A crop-spraying drone measures its height with a radar that looks straight down from between the skids. The radar needs a mount on two rails of the landing gear. Origin: the radar's centre, on the mount's upper face.

- The rails are parallel aluminium tubes, 20 mm outside with 1 mm walls, at x = ±84. They run along y, under the mount. Only their upper side can be reached for fastening.
- The radar weighs 180 g and its body covers 108 x 116 mm. Its aerial housing, 90 x 90 mm with 8 mm corner radii, hangs 24 mm below the body and must look down with no metal in front.
- It is held by four M3 screws from above, at x = ±57, y = ±51. One person must be able to change it without holding nuts underneath.
- Stubble, mud, spray and wash water reach it.
- Yearly need: 300.

This is a flat job: bridge two rails and leave a hole for the aerial. I laser-cut it from 5052-H32 sheet, which stands up well to wet and chemicals, then tumble and anodise it.

The sheet is 3 mm thick because the M3 screws need threads in the plate itself. At 0.5 mm pitch that gives six turns, with no nuts to hold from below.

The window is 92 x 92 mm with 8 mm corner radii, which leaves 1 mm round the aerial housing. Between its edge and the threaded holes 13.5 mm of metal remain.

Four 4.1 mm holes at x = ±84, y = ±48 take 4 mm blind rivets, which can be set from above into the closed tubes. The plate measures 196 x 176 mm, so it runs 14 mm past each rail's axis. Its corners are cut off and rounded, so that stubble and hands don't catch on them.

The model, in CadQuery:

```python
"""Radar plate. z = 0 is its underside, on the rails; the brief's origin, on the upper face, lies at z = 3."""

import cadquery as cq

RIVET_HOLE = 4.1
RAIL_X = 84
RADAR_PLATE = (196, 176)
RADAR_PLATE_T = 3
RADAR_RIVET_Y = 48
RADAR_EARS = (57, 51)
RADAR_WINDOW = 92


def closed(half):
    """A whole outline from its right half."""
    return half + [(-x, y) for x, y in half[::-1]]


x, y = RADAR_PLATE[0] / 2, RADAR_PLATE[1] / 2
window = (
    cq.Workplane("XY")
    .rect(RADAR_WINDOW, RADAR_WINDOW)
    .extrude(RADAR_PLATE_T)
    .edges("|Z")
    .fillet(8)
)
plate = (
    cq.Workplane("XY")
    .polyline(closed([(x - 26, -y), (x, 30 - y), (x, y - 30), (x - 26, y)]))
    .close()
    .extrude(RADAR_PLATE_T)
    .edges("|Z")
    .fillet(12)
    .cut(window)
    .faces(">Z")
    .workplane(origin=(0, 0, 0))
    .rarray(2 * RAIL_X, 2 * RADAR_RIVET_Y, 2, 2)
    .hole(RIVET_HOLE)
    .faces(">Z")
    .workplane(origin=(0, 0, 0))
    .rarray(2 * RADAR_EARS[0], 2 * RADAR_EARS[1], 2, 2)
    .hole(3)
)

result = plate
```
